A robot's wrist must come off its forearm without disturbing the drive shafts. For the outermost of three concentric shafts we need the half of the plug-in joint that stays behind. Zero is the shoulder on the drive tube, and distances run forward.

- **Drive tube:** seat 50.01 mm in diameter, ending at 35 mm, with a key 6 mm wide, 1.5 mm proud, from 7 to 25 mm.
- **Wrist's shaft:** external involute spline, module 1, 44 teeth, pressure angle 20°, 46 mm across the tips, from 147 to 169 mm. It is pushed in blind from the front.
- **Support:** a ball bearing with a 60 mm bore, 10 mm wide, from 166 to 176 mm.
- **Inside:** another shaft, 38 mm across, turns between 37 and 137 mm.

Peak torque is 28 Nm at up to 3,550 rpm, reversing. The joint has grease only. One per robot, 300 a year.

With 28 Nm on 44 teeth, strength is no issue. Wear is, because the greased spline rocks at every reversal. I use 42CrMo4, turned, broached, induction hardened at the spline and ground.

The sleeve is 177 mm long and 62 mm outside. Its 50 mm bore is a light press on the tube and leaves 6 mm all round the inner shaft.

The bore narrows to the spline only from 147 mm on. Because the spline's broach is smaller than the 50 mm bore, it can go right through. The keyway's broach does too, and costs a little of the spline, which the low load allows.

In front, the mouth opens to 48.4 mm and tapers into the teeth, so a fitter can find the joint blind. Outside, a step at 166 mm leads down to the 60 mm bearing seat, and the bearing stops against it.

The model, in FreeCAD:

```python
"""A4 splined sleeve."""

import math
import FreeCAD as App
import Part
from FreeCAD import Vector


def polar(radius, angle):
    return radius * math.cos(math.radians(angle)), radius * math.sin(math.radians(angle))


LEAD_IN = 0.8
TIGHT = 0.012
KEY_50 = (6, 4, 2.5, 18)
A4_SECTION = (50, 41, 7)
A4_BODY = (52, -70, 511)
HOUSING_BEARING_X = 677
A4_SPLINE = (1, 44, 658, 22)
A4_SLEEVE = (62, A4_BODY[2], 688)


def polygon(points):
    return Part.Face(Part.makePolygon(points + points[:1]))


def turned(profile):
    face = polygon([Vector(d / 2, 0, z) for d, z in profile])
    return face.revolve(Vector(0, 0, 0), Vector(0, 0, 1), 360)


def keyway(d, key, a, b):
    return Part.makeBox(d / 2 + key[1] - key[2] + 0.3, key[0], b - a, Vector(0, -key[0] / 2, a))


def flank(module, teeth, backlash):
    """Radii and half angles along an involute tooth, from root to tip."""
    pitch_r, angle = module * teeth / 2, math.radians(20)
    base, root, tip = pitch_r * math.cos(angle), pitch_r - 1.25 * module, pitch_r + module
    unroll = lambda r: math.tan(math.acos(base / r)) - math.acos(base / r)
    start = max(base, root)
    radii = [start + (tip - start) * f for f in (0, 0.15, 0.4, 0.7, 1)]
    points = [(r, math.degrees((math.pi * module / 2 - backlash) / (2 * pitch_r) + unroll(pitch_r) - unroll(r))) for r in radii]
    return [(root, points[0][1])] * (root < base) + points


def spline_outline(module, teeth):
    """The broach of a sleeve: the shaft's teeth at full thickness, with room over their tips."""
    side = flank(module, teeth, 0)[-4:]
    side += [(side[-1][0] + 0.2 * module, 0.7 * side[-1][1])]
    return [polar(r, 360 * k / teeth + way * half) for k in range(teeth) for way in (-1, 1) for r, half in side[::-way]]


def broach(points, a, b):
    return polygon([Vector(x, y, a) for x, y in points]).extrude(Vector(0, 0, b - a))


BEARINGS = {"61812": (60, 78, 10, 110)}
module, teeth, spline_start, spline_length = A4_SPLINE
key = KEY_50
bore = A4_SECTION[0]
journal = BEARINGS["61812"][0]

d, start, end = A4_SLEEVE
length, teeth_from, minor = end - start, spline_start - start, module * (teeth - 1.6)
teeth_to, mouth, shoulder = teeth_from + spline_length - 1, minor + 6 * module, HOUSING_BEARING_X - start
front = [(d, shoulder), (journal + TIGHT, shoulder), (journal + TIGHT, length - LEAD_IN), (journal - 2 * LEAD_IN, length), (mouth, length)]

piece = turned([(bore + 1, 0), (d - 1, 0), (d, 0.5), *front, (mouth, teeth_to), (minor, teeth_to - 1.5), (minor, teeth_from), (bore, teeth_from), (bore, 0.5)])
piece = piece.cut(broach(spline_outline(module, teeth), 0, length))
piece = piece.cut(keyway(bore, key, 0, length))

result = piece.removeSplitter()
Part.show(result)
```
